When a cleaning robot backs up the ramp of its station, its tail would scrape, so a small wheel carries it over the edge and keeps the wet mops clear. It turns on a fixed 3 mm stainless axle, 10.5 mm above the floor, between two cheeks 14.3 mm apart whose feet end 7 mm above the floor. The chassis lies 6.5 mm above the axle. The load is up to 20 N at 0.3 m/s, with water and grit about, and nobody will oil it. On level floor it must not touch. One a robot, 60,000 a year.

The wheel runs wet and dry on steel without oil, so I injection mould it in acetal, which slides well and hardly swells in water.

At 12 mm across it clears the chassis by 0.5 mm, hangs 2.5 mm below the cheeks, so that it meets the ramp before they do, and stays 4.5 mm off a level floor.

The hub is 14 mm wide, which leaves 0.3 mm of side play in all. Only its narrow end faces can touch the cheeks, because the tread is set back by 0.4 mm at each side. The bore is 3.25 mm for a free fit that grit does not jam at once. Its pressure is 20 / (3 × 14) = 0.5 MPa, which is light.

The tread is crowned, 0.3 mm lower in radius at its edges, and its corners are rounded. The mould parts at the crown, and the robot can still swing its tail a little on the ramp.

CAD program (build123d, mm):

```python
"""Tail roller. The axle runs along z, and the origin is the middle of the wheel, 10.5 above the floor in the robot."""

import math
from build123d import *

PLAY = 0.25  # running fit on the steel axle, in diameter
TAIL_ROLLER_D = 12
TAIL_ROLLER_WIDE = 14


def outline(points):
    """A closed sketch through (x, y) corners; a third number rounds that corner."""
    if sum(a[0] * b[1] - a[1] * b[0] for a, b in zip(points, points[1:] + points[:1])) < 0:
        points = points[::-1]
    ends = []
    for k, p in enumerate(points):
        here, r = Vector(*p[:2]), p[2] if len(p) > 2 else 0
        a, b = ((Vector(*q[:2]) - here).normalized() for q in (points[k - 1], points[(k + 1) % len(points)]))
        half = math.radians(a.get_angle(b)) / 2
        reach = r / math.tan(half) if r else 0
        ends.append((here + a * reach, here + (a + b).normalized() * (r / math.sin(half) - r) if r else None, here + b * reach))
    edges = []
    for (start, middle, end), following in zip(ends, ends[1:] + ends[:1]):
        if middle is not None:
            edges.append(Edge.make_three_point_arc(start, middle, end))
        if (following[0] - end).length > 1e-6:
            edges.append(Edge.make_line(end, following[0]))
    return upright(Face(Wire(edges)))


def upright(sketch):
    return sketch if sketch.normal_at().Z > 0 else -sketch


def turn(profile, at=(0, 0), mode=Mode.ADD, arc=360, start=0):
    """Revolves an (r, z) profile about the upright axis through at."""
    section = Pos(at[0], at[1], 0) * Rot(0, 0, start) * (Plane.XZ * outline(profile))
    return revolve(section, Axis((at[0], at[1], 0), (0, 0, 1)), arc, mode=mode)


r, half = TAIL_ROLLER_D / 2, TAIL_ROLLER_WIDE / 2
side = [(1.5 + PLAY / 2, half), (4.4, half), (4.5, half - 0.4), (r - 0.3, half - 0.4, 0.8)]
with BuildPart() as roller:
    turn(side + [(r, 0)] + [(p[0], -p[1], *p[2:]) for p in side[::-1]])

result = roller.part
```
